Air leaves a server card through a vent in its end plate, and this part stands just inside. It must stop fingers and tools, leaving no gap over 6 mm, while 15 l/s passes with little loss. Take x from the circuit board's end, y from its finger tips and z from its component face. The vent panel's inner face is at x = −0.24; its opening spans y 16.05 to 100.75 and z 4.85 to 30.45. The duct has its floor at z 7 and ceiling at z 33, and screw lands leave y 20.25 to 96.75 free. A copper heat spreader, to which the part is soldered, begins at x 16 with its top at z 11.5. The main cooling fins begin at x 33. One goes in each of 100,000 cards a year.

A row of coarse fins lying along the flow guards the opening with far less drag than a perforated sheet. Zipped aluminium fins, nickel-plated for solder, suit the volume and add a little cooling.

Sixteen fins, 0.5 mm thick at 5 mm pitch, leave 4.5 mm gaps. The row spans y 20.65 to 96.15, between the screw lands, and leaves 4.6 mm to each end of the vent. Every gap is under 6 mm.

Each fin runs from x 0.3 to 30, close behind the panel and 3 mm short of the main fins. Its foot is stepped. From x 16 it sits on the spreader, with a 14 mm flange for the solder. In front of x 15 it drops by 4 mm to z 7.5, 0.5 mm above the floor, so that no finger-sized gap is left below. The tips reach z 32.4, where a full-length flange holds the pitch.

The part in CadQuery (millimetres):

```python
"""Outlet fins.

x is the card's x. y is the card's z, counted from the spreader's top at 11.5. z runs against the card's y, from 96.15 down.
"""

import cadquery as cq

PLATE_TOP = 7
PAD_GAP = 1.5
CHAMBER_START = 16
CHAMBER_T = 3
CHAMBER_UNDER = PLATE_TOP + PAD_GAP
FIN_FOOT, FIN_TIP = CHAMBER_UNDER + CHAMBER_T, 32.4
OUTLET_FINS, OUTLET_T, OUTLET_PITCH, OUTLET_START, OUTLET_END, OUTLET_FOOT = 16, 0.5, 5, 0.3, 30, 7.5

FIN_H = FIN_TIP - FIN_FOOT
OUTLET_STEP, OUTLET_DROP = CHAMBER_START - 1, FIN_FOOT - OUTLET_FOOT
OUTLET_EDGE = [(OUTLET_START, -OUTLET_DROP), (OUTLET_STEP, -OUTLET_DROP), (OUTLET_STEP, 0), (OUTLET_END, 0), (OUTLET_END, FIN_H), (OUTLET_START, FIN_H)]
OUTLET_FLANGES = [(CHAMBER_START, OUTLET_END, 0), (OUTLET_START, OUTLET_END, FIN_H)]
edge = OUTLET_EDGE
flanges = OUTLET_FLANGES
t = OUTLET_T
pitch = OUTLET_PITCH
count = OUTLET_FINS

fin = cq.Workplane("XY").polyline(edge).close().extrude(t)
stack = fin
for i in range(1, count):
    stack = stack.union(fin.translate((0, 0, i * pitch)))

for x0, x1, y in flanges:
    flange = cq.Workplane("XY").box(x1 - x0, t, (count - 1) * pitch, centered=False)
    stack = stack.union(flange.translate((x0, y - t if y else 0, 0)))

result = stack
```
